The pleated filter of a robot vacuum's dust bin drops into a pocket, and dust must not pass round its edge.

1. Filter: 120 × 46 mm, 12 mm high, corners 2 mm.
2. Pocket: 124.2 × 50.2 mm at its upper edge, 0.3 mm smaller at its floor. It surrounds the filter from its underside to 9.9 mm up.
3. The filter must stay central and come out by hand for cleaning, with the seal on it.
4. Up to 1,400 Pa of suction across the joint, fine dust, and now and then a rinse.
5. Supply: 60,000 a year, plus spares with each replacement filter.

The gap is about 2 mm all round and varies a little with the pocket's taper, so the seal must give. Closed-cell foam does, and it neither passes air nor soaks up water when rinsed.

I cut it as one closed ring, so there is no butt joint to leak. Its opening is the filter's outline, 120 × 46 mm, where it is glued. The band is 3 mm thick; in a gap of 2.0 to 2.1 mm it is squeezed by about 30%. That centres the filter, yet fingers can still pull it out.

The ring is 6 mm high, which fits within the 9.9 mm of pocket wall with room above and below. Its outer corners have a 5 mm radius, so the band keeps its 3 mm thickness round the corners.

The part in build123d (millimetres):

```python
"""Filter seal."""

from build123d import *

SEAL_T = 3
FILTER_L = 120
FILTER_W = 46


def rect(x0, x1, y0, y1, r=0):
    with BuildSketch() as outline:
        with Locations(((x0 + x1) / 2, (y0 + y1) / 2)):
            RectangleRounded(abs(x1 - x0), abs(y1 - y0), r) if r else Rectangle(abs(x1 - x0), abs(y1 - y0))
    return outline.sketch


def boxes(w, h, *centres, r=0):
    return Sketch([rect(x - w / 2, x + w / 2, y - h / 2, y + h / 2, r).face() for x, y in centres or [(0, 0)]])


def prism(outline, start, end, draft=0.0, on=Plane.XY):
    """The outline from height start to end, narrowing on its way by the draft."""
    solids = []
    for face in outline.faces():
        solid = Solid.extrude(Pos(0, 0, start) * face, (0, 0, end - start))
        if draft:
            walls = [f for f in solid.faces() if abs(f.normal_at().Z) < 1e-6]
            solid = solid.draft(walls, Plane((0, 0, start), z_dir=(0, 0, end - start)), draft)
        solids.append(on.location * solid)
    return Part(solids)


def pad(outline, start, end, draft=0.0, on=Plane.XY):
    add(prism(outline, start, end, draft, on))


def filter_outline(by=0.0):
    return boxes(FILTER_L + 2 * by, FILTER_W + 2 * by, r=2 + by)


with BuildPart() as band:
    pad(filter_outline(SEAL_T) - filter_outline(), 0, 2 * SEAL_T)

result = band.part
```
